Three servo motors stand behind a robot's elbow under a sheet-metal hood. The hood's back panel needs three supports between the motors.

Each support starts on a machined spot on the housing, where an M6 stud stands out 8 mm. The outside of the hood's back is 235 mm from that spot and the sheet is 1.52 mm thick; an M6 x 10 button screw comes through it. The motors leave 19 mm round the support's axis. The hood weighs about 2.5 kg and rides on a fast-moving arm, so screws must stay tight.

A fitter puts the supports in after the motors, by hand, and reaches them only from the back. They must come out again for service. Mist and dust get in. 600 a year.

The load is a third of a light hood, so stiffness and easy handling decide. A 12.7 mm drawn bar of aluminium 6061-T6 stays well inside the 19 mm that are free round its axis, and needs no turning on its outside.

Its length is 235 - 1.52 = 233.48 mm, so the sheet lies flat on its end. I face both ends and tap them M6: 12 mm deep for the stud, 14 mm for the hood's screw.

A round bar offers nothing for a spanner, and there is little room for one between the motors. So I drill a 4 mm cross hole 38.5 mm from the outer end. A thin rod through it turns the post tight on its stud, and loosens it again from the back. Powder coating keeps off the coolant; both threads are plugged while it is put on. Medium-strength thread locker on the stud and on the hood's screw keeps them tight on the moving arm, and still lets them come out with hand tools.

The part in FreeCAD (millimetres):

```python
"""Hood post."""

from math import radians, tan

import FreeCAD as App
import Part
from FreeCAD import Vector

HOOD_L = 235
HOOD_T = 1.52
PITCHES = {6: 1}
X, Z = Vector(1, 0, 0), Vector(0, 0, 1)


def end_tap(z, way, size, depth, over=1):
    """Threads are drawn plain, at the major diameter; blind holes end in the drill's point."""
    pitch = PITCHES[size]
    r, core = size / 2, (size - pitch) / 2
    end = depth + 2.5 * pitch
    point = end + core / tan(radians(59))
    profile = [(0, -over), (r, -over), (r, depth), (core, depth), (core, end), (0, point)]
    wire = Part.makePolygon([Vector(x, 0, h) for x, h in profile + profile[:1]])
    tool = Part.Face(wire).revolve(Vector(0, 0, 0), Z, 360)
    tool.Placement = App.Placement(Z * z, App.Rotation(X, 0 if way > 0 else 180))
    return tool


length = HOOD_L - HOOD_T
lead = 0.5

post = Part.makeCylinder(12.7 / 2, length)
post = post.makeChamfer(lead, [e for e in post.Edges if isinstance(e.Curve, Part.Circle)])

# a bar in its cross hole tightens it
cross_hole = Part.makeCylinder(4 / 2, 12.7 + 2, Vector(6.35 + 1, 0, HOOD_L - 40), X * -1)

for tool in (end_tap(0, 1, 6, 12), end_tap(length, -1, 6, 14), cross_hole):
    post = post.cut(tool)

result = post
Part.show(result)
```
